An orbital shaker table is driven by a stepper through one rotating piece, which this brief covers. Datum: motor axis, and the top of the fixed plate as z = 0.

- Grip a 5 mm D-shaft that ends at z = 14.5.
- Drive a bearing of 12 mm bore and 6 mm width, whose lower face is at z = 15.7, on a circle of 1 mm radius. Put no thrust on the motor.
- Balance a loaded table of 2.7 kg, about 2.8 kg mm in all, at up to 1,200 rpm.
- Carry a 3 mm pin at 35 mm radius, opposite the throw, that dips into a sensor in the fixed plate.
- Stay within 46 mm radius, and below z = 15.7 outside the bearing.
- Shaft length varies between motors.
- 200 a year.

At 1,200 rpm the table pulls with 2.7 × 0.001 × 126² = 43 N, so the counterweight belongs in the same piece as the crank. Steel gives the mass in a flat space. A half disc of 42 mm radius and 8.5 mm thickness has a moment of ⅔ × 42³ × 8.5 × 7.85 × 10⁻⁶ = 3.3 kg mm; two 14 mm holes and the hub on the other side trim it to about 2.8.

The 11.97 mm journal stands 1 mm off the bore. The bearing slides on and is bonded at its own height, with the collar 0.3 mm below it, so no thrust reaches the motor. The 5.02 mm bore runs right through: the piece is set by a gauge, not by the shaft's end, and locked by an M4 set screw. Bore, journal and outline are milled in one set-up, which holds the throw.

The model, in build123d:

```python
"""Drive eccentric. Hub and counterweight about the motor shaft; collar and journal one throw to +x.

z = 0 is the underside of the counterweight, 3.5 above the top of the fixed plate. WEIGHT_Z and TABLE_Z are heights over the bench, where the plate's top lies at 105.
"""

from functools import cache
from build123d import *

LEAD_IN = 0.3  # chamfer at the mouth of a seat
FLAG_SEAT = 2.98
THROW = 1
WEIGHT_R, WEIGHT_Z, HUB_R, INDEX_R = 42, (108.5, 117), 11, 35
TRIM_D, TRIM_HOLES = 14, ((-19, -18), (-19, 18))  # they trim the counterweight to the loaded table, 2.8 kg mm
TABLE_Z = 120.7
UP = (0, 0, 1)
DOWN = (0, 0, -1)
RIGHT = (1, 0, 0)


def span(pair):
    return pair[1] - pair[0]


def at(point, axis=UP, x_dir=None):
    """A place whose z points along axis."""
    return Plane(point, x_dir=x_dir, z_dir=axis).location


def rect(x0, x1, y0, y1, r=0.0):
    """A rectangle between two x and two y, as a sketch."""
    with BuildSketch() as shape:
        with Locations(((x0 + x1) / 2, (y0 + y1) / 2)):
            RectangleRounded(abs(x1 - x0), abs(y1 - y0), r) if r else Rectangle(abs(x1 - x0), abs(y1 - y0))
    return shape.sketch


def outline(*corners):
    """A closed outline through corners (u, v) or (u, v, radius), as a sketch."""
    turn = sum(a[0] * b[1] - a[1] * b[0] for a, b in zip(corners, corners[1:] + corners[:1]))
    with BuildSketch() as shape:
        Polygon(*[c[:2] for c in corners[::1 if turn > 0 else -1]], align=None)
        for c in corners:
            if len(c) > 2 and c[2]:
                fillet(shape.vertices().sort_by_distance((c[0], c[1], 0))[0], c[2])
    return shape.sketch


@cache
def turned(*profile):
    """A solid of revolution about z through (radius, z), closed on the axis."""
    with BuildPart() as part:
        revolve(Plane.XZ * outline((0, profile[0][1]), *[p for p in profile if p[0]], (0, profile[-1][1])), Axis.Z)
    return part.part


def cut(tool, places):
    """Takes tool, whose mouth lies at z = 0 and faces +z, out of the part being built at each place."""
    with Locations(*places):
        add(tool, mode=Mode.SUBTRACT)


def drilled(d, depth):
    return turned((d / 2, 0), (d / 2, -depth))


def bore(d, depth):
    """A plain bore with a lead-in."""
    return turned((d / 2 + LEAD_IN, 0), (d / 2, -LEAD_IN), (d / 2, -depth))


def pierce(d, points):
    """Round holes in the sketch being built."""
    with Locations(*points):
        Circle(d / 2, mode=Mode.SUBTRACT)


CRANK_JOURNAL_D, CRANK_COLLAR_D, CRANK_FLOAT, CRANK_LEAD_IN = 11.97, 15, 0.3, 0.8
CRANK_BORE = 5.02  # it runs through: whatever the length of the motor's shaft, the eccentric is set on a gauge over the fixed plate and locked by its set screw

h, collar = span(WEIGHT_Z), TABLE_Z - CRANK_FLOAT - WEIGHT_Z[0]
with BuildPart() as part:
    with BuildSketch() as plan:
        Circle(WEIGHT_R)
        add(rect(0, WEIGHT_R, -WEIGHT_R, WEIGHT_R), mode=Mode.SUBTRACT)
        add(rect(-1, HUB_R, -HUB_R, HUB_R))
        fillet(plan.vertices().filter_by(lambda v: abs(v.Y) < WEIGHT_R - 1), 5)
        fillet(plan.vertices().filter_by(lambda v: abs(v.Y) > WEIGHT_R - 1), 2)
        pierce(TRIM_D, TRIM_HOLES)
    extrude(amount=h)
    r = CRANK_JOURNAL_D / 2
    with Locations((THROW, 0, 0)):
        add(turned((CRANK_COLLAR_D / 2, h), (CRANK_COLLAR_D / 2, collar), (r, collar), (r, collar + 7 - CRANK_LEAD_IN), (r - CRANK_LEAD_IN, collar + 7)))
    cut(bore(CRANK_BORE, collar + 7), [at((0, 0, 0), DOWN)])
    cut(drilled(FLAG_SEAT, h), [(-INDEX_R, 0, h)])
    cut(drilled(4, HUB_R), [at((HUB_R, 0, h / 2), RIGHT)])

result = part.part
```
